- Takes the heat of six Peltier elements, which draw 630 W in all at full power, into air blown from below by a 120 mm fan.
- Datum: block's centre; z 0 is the face where standoffs and circuit board sit; mm.
- Elements and pads: a field 106 × 80, lying flat at z 4.
- Six M4 screws from below at x 0 and ±34, y ±45.5, each with a stack of disc springs Ø10, seated at z −9.7. Together they clamp with 4,200 N.
- Hung by M4 screws at ±90, ±66. M3 threads from above at ±50, ±66; ±28, ±68; ±90, −38.
- Room: lowered through an opening 198 × 164; fan screw heads start at z −54.8.
- Damp air, up to 85 °C. 3,000 a year.

Long, equal fins on a thick base suit an extrusion, so I saw 148 mm lengths of 6063, machine the top and anodise the piece black against damp. It is 194 mm wide and 53 mm deep below the datum, inside the opening and above the fan's screws.

The base is 12 mm thick, plus a 4 mm raised seat of 110 × 81 mm that is faced flat for the elements. Milling the land round the seat leaves the board and standoffs their own level. The clamp screws bend the sink from front to rear, and the fins run that way and stiffen it. The 16 mm section alone would see about 11 MPa.

There are 25 fins at 6.8 mm pitch, 41 mm long, tapering from 2.4 to 1.8 mm, with about 0.3 m² of surface. The clamp screws lie at 0 and five pitches, each on the line of a fin. The 10.8 mm pocket for its springs therefore cuts one fin and misses the next ones by 0.2 mm. The hanging screws lie outside the last fin.

The part in FreeCAD (millimetres):

```python
"""Heat sink. The brief's z 0 lies at SINK_Z, z 183 here."""

import FreeCAD as App
import Part
from FreeCAD import Vector

Z = Vector(0, 0, 1)


def both(*points):
    """The points and their mirror images across the product's middle."""
    return [(side * x, y) for x, y in points for side in (1, -1)]


def corners(x, y):
    return both((x, -y), (x, y))


SINK_Z = 183
SEAT_Z = 187
SINK, SINK_BASE, FIN_TIP, FINS, FIN_PITCH, SINK_SEAT = (97, 74), 12, 130, 25, 6.8, (55, 40.5)
CLAMP_Y = 45.5
CLAMP_SEAT = SINK_Z - 9.7
DISC_STACK = (10, 4.2, 4)
CLAMP_SCREWS = [(5 * FIN_PITCH * k, s * CLAMP_Y) for s in (1, -1) for k in (-1, 0, 1)]  # 6 x 700 N, or 0.55 MPa on the elements
SINK_SCREWS = corners(90, 66)
PAN_SCREWS = corners(50, 66)
BOARD_SCREWS = corners(28, 68)
SINK_SENSORS = both((90, -38))  # thermistor, cut-out


def bore(shape, points, z, way, d, depth):
    return shape.cut([Part.makeCylinder(d / 2, depth, Vector(x, y, z), way) for x, y in points])


def sink_section():
    """The outline with the land milled, as (x, z); the extrusion's base is at least 4 mm thicker, for the seat."""
    root = SINK_Z - SINK_BASE
    fins = [(FIN_PITCH * (k - FINS // 2) + dx, z) for k in range(FINS)
            for dx, z in ((-1.2, root), (-0.9, FIN_TIP), (0.9, FIN_TIP), (1.2, root))]
    return [(-SINK[0], root), *fins, (SINK[0], root), (SINK[0], SINK_Z), (-SINK[0], SINK_Z)]


SINK_TAPS, CLAMP_POCKET = PAN_SCREWS + BOARD_SCREWS + SINK_SENSORS, DISC_STACK[0] + 0.8

outline = [Vector(x, -SINK[1], z) for x, z in sink_section()]
section = Part.Face(Part.makePolygon(outline + outline[:1]))
part = section.extrude(Vector(0, 2 * SINK[1], 0))

seat = Part.makeBox(2 * SINK_SEAT[0], 2 * SINK_SEAT[1], SEAT_Z - SINK_Z,
                    Vector(-SINK_SEAT[0], -SINK_SEAT[1], SINK_Z))
part = part.fuse(seat).removeSplitter()

part = bore(part, SINK_SCREWS + CLAMP_SCREWS, SINK_Z, -Z, 4.4, SINK_BASE)
part = bore(part, CLAMP_SCREWS, FIN_TIP, Z, CLAMP_POCKET, CLAMP_SEAT - FIN_TIP)
part = bore(part, SINK_TAPS, SINK_Z, -Z, 3, 7.5)
part = bore(part, SINK_TAPS, SINK_Z, -Z, 2.5, 9)

result = part.removeSplitter()
Part.show(result)
```
